Closes the belt case in the left cheek of a robot's wrist fork.

Datum: wrist axis, x forward, z up, in mm.
- The case's flat rim is 11 wide. Outside, it is a band round circles of radius 52 at (0, 0), 60 at (-245, 18), 27 at (-301, 30) and 21 at (-307, -1), hollowed by a radius of 150 about (-115, -173).
- M4 threads in it: (-27, 50), (-98, 57), (-178, 66), (-250, 72), (-316, 45), (-321, -8), (-257, -17), (-175, -17), (-99, -18), (-33, -38), (46, -3).
- A gasket lies between.
- Pulleys at (0, 0), 43 across, and (-194, 23), 31 across, stand 2.2 beyond the joint face.
- The fork works close to workpieces: no sharp edges or proud screw heads. Light; spatter outside.
- 300 a year.

The pulleys stand beyond the joint, so a flat plate won't do: the cover needs a hollow inside a solid rim. Sand casting in A356 gives both from a simple pattern.

The cover is 9 mm high. Its hollow is 4 mm deep, which clears the pulleys by 1.8 mm and leaves a 5 mm wall. The rim keeps the full height over its 11 mm, to press the gasket.

Each of the eleven holes has a 12 mm recess, 3 mm deep, so a low M4 head disappears and 6 mm of metal remains under it. The recesses just break through the cover's side, which must be deburred there. The outer edge is rounded at 3.5 mm, so it slides off a workpiece.

The sides have 2° of draft and the hollow 8°. Only the joint face is milled, from 3 mm of stock, and the holes are drilled; then it is painted.

The model, in FreeCAD:

```python
"""Left fork cover. The brief's datum, the wrist axis, is at x = 1080, z = 0 here; the joint face is at y = 74.8, and +Y points out of the fork."""

import math
import FreeCAD as App
import Part
from FreeCAD import Vector

FOREARM_LENGTH = 1080  # from the origin forward to the wrist axis
STOCK = 3  # on the machined faces of castings
GASKET = 0.8
FORK_SIDE = [(FOREARM_LENGTH, 0, 52), (835, 18, 60), (779, 30, 27), (773, -1, 21), (965, -173, -150)]
FORK_SCREWS = [(1053, 48), (982, 58), (902, 67), (830, 72), (764, 45), (760, -8), (823, -17), (905, -17), (981, -19), (1048, -36), (1126, -3)]
FORK_RIM = 74
RIM_WIDTH, COVER_HEIGHT = 11, 9
CLEAR = {3: 3.4, 4: 4.5, 5: 5.5, 6: 6.6, 8: 9.0, 10: 11.0, 12: 13.5, 16: 18.0}


def polar(r, angle, centre=(0, 0)):
    return centre[0] + r * math.cos(math.radians(angle)), centre[1] + r * math.sin(math.radians(angle))


def runs(circles):
    """The straight runs of a band laid anticlockwise round circles (u, v, r); it passes those of negative r on their other side."""
    out = []
    for a, b in zip(circles, circles[1:] + circles[:1]):
        way = math.degrees(math.atan2(b[1] - a[1], b[0] - a[0]) + math.asin((a[2] - b[2]) / math.dist(a[:2], b[:2])))
        out.append((polar(a[2], way - 90, a), polar(b[2], way - 90, b), way))
    return out


def wrap(circles, inset=0, level=0):
    """The wire of such a band, in the plane y = level."""
    circles = [(u, v, r - inset) for u, v, r in circles]
    lines = runs(circles)
    edges = []
    for a, b, circle in zip(lines, lines[1:] + lines[:1], circles[1:] + circles[:1]):
        turn = (b[2] - a[2]) % math.copysign(360, circle[2])
        middle = polar(circle[2], a[2] - 90 + turn / 2, circle)
        p, q, m, n = [Vector(x, level, z) for x, z in (a[0], a[1], middle, b[0])]
        edges += [Part.LineSegment(p, q).toShape(), Part.Arc(q, m, n).toShape()]
    return Part.Wire(edges)


def slab(circles, inset, start, end, taper):
    """A solid band between two levels of Y; taper is the draft toward the end."""
    draft = abs(end - start) * math.tan(math.radians(taper))
    return Part.makeLoft([wrap(circles, inset, start), wrap(circles, inset + draft, end)], True, True)


def fork_screws():
    line = wrap(FORK_SIDE, RIM_WIDTH / 2)
    points = [line.distToShape(Part.Vertex(x, 0, z))[1][0][0] for x, z in FORK_SCREWS]
    return [(p.x, p.z) for p in points]


def fork_cover_casting():
    top = rim + COVER_HEIGHT
    cover = slab(FORK_SIDE, 0, rim - STOCK, top, 2)
    return cover.makeFillet(3.5, [e for e in cover.Edges if e.CenterOfMass.y > top - 0.01])


def fork_cover_core():
    return slab(FORK_SIDE, RIM_WIDTH, rim - STOCK, rim + 4, 8)


rim = FORK_RIM + GASKET
cover = fork_cover_casting().cut(fork_cover_core())

# Machine the joint face
cover = cover.cut(Part.makeBox(420, 2 * STOCK, 220, Vector(730, rim - 2 * STOCK, -100)))

# Screw holes and the seats for their heads
tools = []
for x, z in fork_screws():
    tools.append(Part.makeCylinder(CLEAR[4] / 2, COVER_HEIGHT, Vector(x, rim, z), Vector(0, 1, 0)))
    tools.append(Part.makeCylinder(12 / 2, 4, Vector(x, rim + COVER_HEIGHT + 1, z), Vector(0, -1, 0)))
for tool in tools:
    cover = cover.cut(tool)

result = cover
Part.show(result)
```
